The tilting bracket of a webcam robot is driven at one cheek; at the other it needs a plain pivot. This is that pivot's bearing. Datum: the outer face of the fixed plate, measured outward along the axis.

- From the plate an M3 threaded standoff, 4.2 mm across, stands 2.5 mm proud on the axis.
- The bracket's cheek is 1.5 mm anodised aluminium with an 8 mm hole, its inner face nominally at 3 mm. Tolerances of servo, horn and bracket can move it some tenths either way, and it must never be pinched.
- The bush has to go in from outside, after the bracket is in place.
- About 1 N of load, ±70° of slow swinging, no grease near the lens.
- 20 a year.

Dry running against aluminium at about 1 N suits acetal, turned from bar.

The journal is 7.7 mm across, 0.3 mm under the cheek's hole, so a slight misalignment with the driven side does not bind. It is 5.3 mm long. The cheek's outer face lies at 4.5 mm, which leaves 0.8 mm of end play for the tolerances. A 12 mm flange, 1.5 mm thick, keeps the cheek on.

Inside, a 4.3 mm bore, 3 mm deep, slips over the standoff and centres the bush. The standoff is only 2.5 mm high, so the bush seats on the plate and not on the standoff's end. A 3.2 mm hole passes the M3 screw that clamps it there. A 0.4 mm chamfer leads the journal through the cheek from outside.

Journal, shoulder and bore are cut in one chucking, which keeps them concentric.

The model, in OpenSCAD:

```openscad
// Idler bush.

$fn = 96;

ALU_T = 1.5;
PIVOT_D = 8;
IDLER_GAP = 3;
IDLER_PLAY = 0.3;
IDLER_END_PLAY = 0.8;  // takes up the tolerances of bracket, horn and servo
IDLER_FLANGE_D = 12;
IDLER_FLANGE_T = 1.5;
IDLER_BORE = 4.3;
IDLER_HOLE = 3.2;
IDLER_EDGE = 0.4;
CLINCH_L = 4;
IDLER_L = IDLER_GAP + ALU_T + IDLER_END_PLAY;
IDLER_BORE_L = CLINCH_L - ALU_T + 0.5;
eps = 0.01;

module bush() {
    r = (PIVOT_D - IDLER_PLAY) / 2;
    difference() {
        union() {
            cylinder(r1 = r - IDLER_EDGE, r2 = r, h = IDLER_EDGE);
            translate([0, 0, IDLER_EDGE])
                cylinder(r = r, h = IDLER_L - IDLER_EDGE);
            translate([0, 0, IDLER_L])
                cylinder(d = IDLER_FLANGE_D, h = IDLER_FLANGE_T);
        }
        translate([0, 0, -eps])
            cylinder(d = IDLER_HOLE, h = IDLER_L + IDLER_FLANGE_T + 2 * eps);
        translate([0, 0, -eps])
            cylinder(d = IDLER_BORE, h = IDLER_BORE_L + eps);
    }
}

bush();
```
